Each finger of a robot's gripper swings on two steel plates 12 mm apart, and the open gap between them could catch a fingertip or a loose wire. Fill it with a piece that swings along with the plates: from their rear pivot (y along the plates, x toward the outside) two 3 mm pins cross the gap at (2, 20) and (2, 40), the plates' outer edge runs from x = 4.5 at the pivot to x = 7 between y = 14 and 47, the finger's end turns in the gap within 5 mm of (0, 55), and other pins come as near as x = -7.4. It carries no grip force, only touches and knocks, and 600 a year are wanted.

With no load to carry, the shield should be light, smooth and kind to whatever it touches. I mill it from acetal plate, which needs no mould and no coating.

It is 12 mm thick and so fills the gap from plate to plate. Its outer edge follows the plates but stands at x = 7.5 along their wide part, 0.5 mm proud, so a hand meets plastic before it meets steel.

Lengthwise it runs from y = 6 to 48.5. The rear pivot's pin stays free, and 1.5 mm remains to the finger's turning end. Toward the inside it stops at x = -2. That leaves about 2.4 mm of plastic beside the holes and more than 5 mm to the other pins.

The crossing pins hold it in place, so it needs no screws. Its holes are 3.1 mm, an easy fit over them, and all corners of the outline are rounded to 1 mm.

The part in CadQuery (millimetres):

```python
"""Finger shield."""

import cadquery as cq

FINGER_LINK = 55
FINGER_GAP = 12
FINGER_PIN = 3
SHIELD_PINS = (20, 40)


def finger_shield_body():
    return (
        cq.Workplane("XY")
        .polyline([(-2, 6), (5.5, 6), (7.5, 14), (7.5, FINGER_LINK - 6.5), (-2, FINGER_LINK - 6.5)])
        .close()
        .extrude(FINGER_GAP / 2, both=True)
        .edges("|Z")
        .fillet(1)
    )


result = (
    finger_shield_body()
    .faces(">Z")
    .workplane(origin=(0, 0, 0))
    .pushPoints([(2, y) for y in SHIELD_PINS])
    .hole(FINGER_PIN + 0.1)
)
```
